A bulkhead with the filter stands across a robot's fan chamber. Air must go through the filter, not round the bulkhead's rim, and this gasket closes that rim.

Datum: the fan's axis, 28.5 mm above the chamber's floor and 28.5 mm below its lid. The chamber is 150.0 mm wide at the floor and 151.2 mm at the lid. The bulkhead is 145.7 mm wide at its lower edge, 146.8 mm at its upper edge and 52.6 mm high, centred on the axis. That leaves about 2.2 mm all round. Its rim offers 3 mm of thickness.

Bulkhead and gasket are lowered into the chamber together, and the lid then closes on them. The pressure across the seal is 1500 Pa, in fine dust. It stays in place for the product's life; 60,000 a year.

The gap runs round the whole rim, corners included, so the seal is a single closed ring without joints. It is die-cut from soft foam sheet and glued to the bulkhead's rim.

Its section is 3 x 3 mm. One side matches the rim's thickness. The other exceeds the 2.2 mm gap by 0.8 mm, so the foam is squeezed by about a quarter against floor, walls and lid. This foam then presses with 12 kPa, eight times the fan's suction, yet the bulkhead still slides down by hand.

The chamber is wider at the top than at the floor. The ring follows that taper: outside it is 151.6 mm wide below and 152.9 mm above, and 58.6 mm high. A plain rectangle would be squeezed unevenly from bottom to top. Corners have a radius of 0.5 mm, so that foam fills the chamber's corners too.

The part in FreeCAD (millimetres):

```python
"""Holder gasket."""

import FreeCAD as App
import Part
from FreeCAD import Vector
from math import radians, tan

WALL = 2
DEEP = 0.6  # degrees: on tall walls
BELLY_Z = 11
FLOOR_Z = BELLY_Z + WALL
DRAWER_X = 77
LID_Z = 70
FAN_Z = 41.5
HOLDER_GAP, HOLDER_SEAL = 2.2, 3  # a foam frame of square section fills the gap round the filter holder
CORNER_R = 0.5


def both(points):
    """The points and their mirror images across x = 0, in order round an outline."""
    return [*points, *[(-x, y) for x, y in reversed(points)]]


def filleted(corners, height):
    """A prism on a polygon of corners (x, y), with its upright edges rounded."""
    points = [Vector(x, y, 0) for x, y in corners]
    face = Part.Face(Part.makePolygon(points + points[:1]))
    solid = face.extrude(Vector(0, 0, height))
    upright = [e for e in solid.Edges if e.BoundBox.ZLength > height / 2]
    return solid.makeFillet(CORNER_R, upright)


def lean(height, draft=DEEP):
    return height * tan(radians(draft))


def holder_corners(more=0):
    """The bulkhead's outline, which follows the draft of the housing's walls."""
    gap = HOLDER_GAP - more

    def corner(z):
        return (DRAWER_X - WALL + lean(z - BELLY_Z) - gap, z - FAN_Z)

    return both([corner(FLOOR_Z + gap), corner(LID_Z - gap)])


outer = filleted(holder_corners(HOLDER_SEAL), HOLDER_SEAL)
inner = filleted(holder_corners(), HOLDER_SEAL)

result = outer.cut(inner)
Part.show(result)
```
